A robot's body is a cone sweeping into a slim column. Silver covers form front and back; this grey panel fills the left side between them, slightly sunk.

Datum: the body's axis at the floor; x left, −y front.
- Silver surface: radius 270 at z 77, straight toward 100.5 at z 326, blended with R470, then to 108 at z 979.
- Cover edges, as angles from the front: 47° and 131° at z 140, about 40° and 139° near z 380, 52° and 127.5° at z 600, meeting at z 812. Above z 84 they are rebated inside for an overlap, 6.5 mm from the seam's middle, which leaves them 1.7 mm thick.
- Foot, hidden inside a base band: M4 nuts at x 252, y ±36, z 60. The band's inside radius is 266 and its top lies at z 76; it is the bumper, and slides 4 mm forward and back.
- Left upright: M5 threads at x 55 in its face at y −20, z 440 and 660.
- A scanner's slot, z 209 to 229, ends round at y 41.

It carries only its own weight and daily wiping. 1,200 a year.

A double-curved panel with fixings inside, at 1,200 a year, is a moulding: 3 mm ABS, drawn sideways and painted grey.

Its face lies 2 mm under the silver surface. Above z 84 its edges run 6 mm on under the covers, 4 mm at the very top, so the joint shows no gap into the body, and small errors in the long curve are hidden.

The foot is screwed on through two sunk bosses inside the band. Higher up, two lugs reach in to the left upright. Their ends are open forks, so the panel can shift sideways before the screws are tightened. Their width of 7.5 mm is for the height: the upper screw sits 600 mm above the foot's, where an ABS moulding varies by about ±0.2%, or 1.2 mm. Forks of 5.5 mm, the plain clearance for M5, would give only ±0.5 mm together with the foot's holes; these give ±1.5 mm. Washers of 15 mm under the screw heads span them. No visible screw is needed.

Four level ribs stiffen the tall wall. They are 8 mm high and 1.8 mm thick at the root, 60% of the wall, to limit sink marks. The two lugs keep to the same 1.8 mm at the wall. Flat lugs, 3 mm thick at the upright, would grow with their draft to 3.6 mm there, 120% of the wall, and show as sink marks on the painted face. Draft leaves about 1 mm at the screw, so each lug is a channel 8 mm deep, with flanges turned forward along its upper and lower edges to keep it stiff. The scanner's slot is cut through from the front edge to its round end.

CAD program (CadQuery, mm):

```python
"""Left side panel."""

import math
import cadquery as cq

X = cq.Vector(1, 0, 0)
Z = cq.Vector(0, 0, 1)
SIDES = (1, -1)
DRAFT = 1
CLEAR = {3: 3.4, 4: 4.5, 5: 5.5, 6: 6.6}  # clearance holes
BASE_R = 270
BAND_Z1 = 77
WAIST_R, WAIST_Z, SWEEP_R = 100.5, 326, 470  # where cone and column would meet, and the radius between them
COLUMN_R, COLUMN_Z = 108, 979
WALL = 3
SEAM = 0.5
PANEL_SINK = 2
LAP = 6
LAP_Z = 84
RIB_T, RIB_H, RIB_DRAFT = 1.8, 8, 1.5
SIDE_RIBS = (270, 350, 545, 740)
LIP_R, LIP_Z, LIP_SCREW_Z, LIP_SCREW_X, LIP_SEAT = 261.5, 50, 60, 36, 252  # the panel's foot inside the band
SIDE_FRONT = [(36, 48), (140, 47), (229, 45), (300, 42.5), (370, 40.5), (440, 42.5), (600, 52), (730, 59), (785, 65), (806, 76)]  # height, angle from the front
SIDE_REAR = [(806, 104), (785, 116), (730, 122.5), (600, 127.5), (490, 133.5), (393, 138.5), (327, 139.5), (263, 136.5), (200, 133), (140, 131), (36, 129.5)]
SIDE_TIP, SIDE_TOP = 812, 816  # where the seam turns, and where the lap under it ends
LEDGE_RISE = 0.4
SLOT_Z0, SLOT_Z1, SLOT_END = 209, 229, 41
SPINE_X = 55
SPINE_W = 20
SPINE_D = 40
SPINE_FACE = SPINE_D / 2
LUG_X, LUG_Z, LUG_H, LUG_DEEP = 49, (440, 660), 24, 8
LUG_ROOT, LUG_FORK = 97, 7.5  # where the lugs meet the wall, and the forks' width, which 15 mm washers span


def slope(angle):
    return math.tan(math.radians(angle))


def peg(at, way, length, diameter, draft=DRAFT):
    """A boss or core pin: its diameter at the tip, from where it grows along way."""
    if not draft:
        return cq.Workplane(obj=cq.Solid.makeCylinder(diameter / 2, length, at, way))
    return cq.Workplane(obj=cq.Solid.makeCone(diameter / 2, diameter / 2 + length * slope(draft), length, at, way))


def block(xs, ys, zs):
    return cq.Workplane(origin=(xs[0], ys[0], zs[0])).box(*(b - a for a, b in (xs, ys, zs)), centered=False)


def lathed(profile):
    """A closed profile turned about the column's axis, starting from the side away from the panel."""
    return profile.revolve(360, (0, 0, 0), (0, 1, 0)).rotate((0, 0, 0), (0, 0, 1), 180)


def sweep_line(depth):
    """The body's outline, depth under the paint: foot of the cone, the sweep's ends and middle, top of the column."""
    foot, waist, top = cq.Vector(BASE_R, BAND_Z1), cq.Vector(WAIST_R, WAIST_Z), cq.Vector(COLUMN_R, COLUMN_Z)
    down, up = (foot - waist).normalized(), (top - waist).normalized()
    between = (down + up).normalized()
    centre = waist + between * (SWEEP_R / math.sin(down.getAngle(up) / 2))
    start, middle, end = (centre + way * (SWEEP_R + depth) for way in (cq.Vector(down.y, -down.x), -between, cq.Vector(-up.y, up.x)))
    return start + down * ((BAND_Z1 - start.y) / down.y), start, middle, end, end + up * ((COLUMN_Z + 30 - end.y) / up.y), centre


def radius_at(z, depth=0):
    foot, start, _, end, top, centre = sweep_line(depth)
    if start.y < z < end.y:
        return centre.x - math.sqrt((SWEEP_R + depth) ** 2 - (z - centre.y) ** 2)
    a, b = (foot, start) if z <= start.y else (end, top)
    return a.x + (b.x - a.x) * (z - a.y) / (b.y - a.y)


def skin(depth=0, lip=LIP_R):
    """All that lies depth or more under the paint, over a ledge down to the lip inside the band."""
    foot, start, middle, end, top, _ = sweep_line(depth)
    ledge = BAND_Z1 + LIP_R - lip
    step = [(lip, ledge - 0.2), foot + (start - foot) * ((ledge + LEDGE_RISE - foot.y) / (start.y - foot.y))]
    return lathed(
        cq.Workplane("XZ")
        .polyline([end, top, (0, top.y), (0, LIP_Z - 30), (lip, LIP_Z - 30), *step, start])
        .threePointArc(middle, end)
        .close()
    )


def hide(sink=0):
    """The wall of the whole body, from which each shell is cut."""
    return skin(sink, LIP_R).cut(skin(sink + WALL, LIP_R - WALL))


def wedge(edge, way):
    """All that lies behind an outline of (height, angle from way), seen from the column's axis."""
    across = Z.cross(way)
    steps = [0]
    for (z0, a0), (z1, a1) in zip(edge, edge[1:]):
        steps.append(steps[-1] + math.hypot(z1 - z0, WAIST_R * math.radians(a1 - a0)))
    outlines = []
    for reach in (10, 300):
        points = [way * reach + across * (reach * slope(angle)) + Z * z for z, angle in edge]
        outlines.append(cq.Wire.assembleEdges([cq.Edge.makeSpline(points, parameters=steps), cq.Edge.makeLine(points[-1], points[0])]))
    return cq.Workplane(obj=cq.Solid.makeLoft(outlines, True))


def side_zone(grow):
    wider = lambda z: math.degrees(grow / radius_at(z))
    edge = [*((z + grow, a - 90 - wider(z)) for z, a in SIDE_FRONT), (SIDE_TIP + grow, 0), *((z + grow, a - 90 + wider(z)) for z, a in SIDE_REAR)]
    return wedge(edge, X)


def ribs(heights, sink=0):
    """Level ribs round the inside of the wall."""
    rings = []
    for z in heights:
        root, tip = radius_at(z, sink + WALL / 2), radius_at(z, sink + WALL) - RIB_H
        thin = RIB_T / 2 - (root - tip) * slope(RIB_DRAFT)
        outline = [(tip, z - thin), (root, z - RIB_T / 2), (root, z + RIB_T / 2), (tip, z + thin)]
        rings.append(lathed(cq.Workplane("XZ").polyline(outline).close()))
    return rings


def wells(seats, way):
    """Sunk seats for M4 screws, whose floors bear on the frame at seats: their bosses, pockets and holes."""
    return ([peg(p, way, 40, 14) for p in seats], [peg(p + way * WALL, way, 40, 9) for p in seats], [peg(p - way, way, WALL + 2, CLEAR[4], 0) for p in seats])


def lip_seats(way):
    return [way * LIP_SEAT + Z.cross(way) * (s * LIP_SCREW_X) + Z * LIP_SCREW_Z for s in SIDES]


def rooted(bosses, sink=0):
    """Bosses cut off in the middle of the wall that they stand on."""
    return [b.intersect(skin(sink + WALL / 2, LIP_R - WALL / 2)) for b in bosses]


bosses, pockets, holes = wells(lip_seats(X), X)
lug_tip = RIB_T - 2 * (LUG_ROOT - LUG_X) * slope(0.55)  # draft brings web and flanges to a rib's thickness at the wall
lug_back = -SPINE_FACE - (SPINE_X + SPINE_W / 2 - LUG_X) * slope(0.55)
lug_growth = 2 * 70 * slope(0.55)

# forked channels that lie on the left upright, the spine
lug = (
    cq.Workplane("YZ", origin=(LUG_X, lug_back - LUG_DEEP / 2, 0))
    .rect(LUG_DEEP, LUG_H)
    .workplane(offset=70)
    .rect(LUG_DEEP + lug_growth, LUG_H + lug_growth)
    .loft(ruled=True)
)
channels = (  # the channels' insides, open to the front
    cq.Workplane("YZ", origin=(LUG_X, 0, 0))
    .pushPoints([(lug_back - lug_tip - LUG_DEEP, z) for z in LUG_Z])
    .rect(2 * LUG_DEEP, LUG_H - 2 * lug_tip)
    .extrude(70, taper=0.55)
)
forks = (
    cq.Workplane("XZ")
    .pushPoints([(LUG_X, z) for z in LUG_Z])
    .slot2D(2 * (SPINE_X - LUG_X) + LUG_FORK, LUG_FORK)
    .extrude(2 * SPINE_FACE)
)
lugs = [lug.translate((0, 0, z)).cut(channels).cut(forks) for z in LUG_Z]

panel = hide(PANEL_SINK)
for rib in ribs(SIDE_RIBS, PANEL_SINK):
    panel = panel.union(rib)
panel = (
    panel.intersect(block((20, 300), (-300, 300), (LIP_Z, SIDE_TOP)))
    .intersect(side_zone(LAP))
    .cut(block((20, 300), (-300, 300), (LIP_Z - 1, LAP_Z)).cut(side_zone(-SEAM / 2)))
)
slot = (  # the lidar slot's round end
    cq.Workplane("YZ")
    .center(SLOT_END - 150, (SLOT_Z0 + SLOT_Z1) / 2)
    .slot2D(300, SLOT_Z1 - SLOT_Z0)
    .extrude(300)
)
panel = panel.cut(slot)
for boss in rooted(bosses + lugs, PANEL_SINK):
    panel = panel.union(boss)
for core in pockets + holes:
    panel = panel.cut(core)

result = panel
```
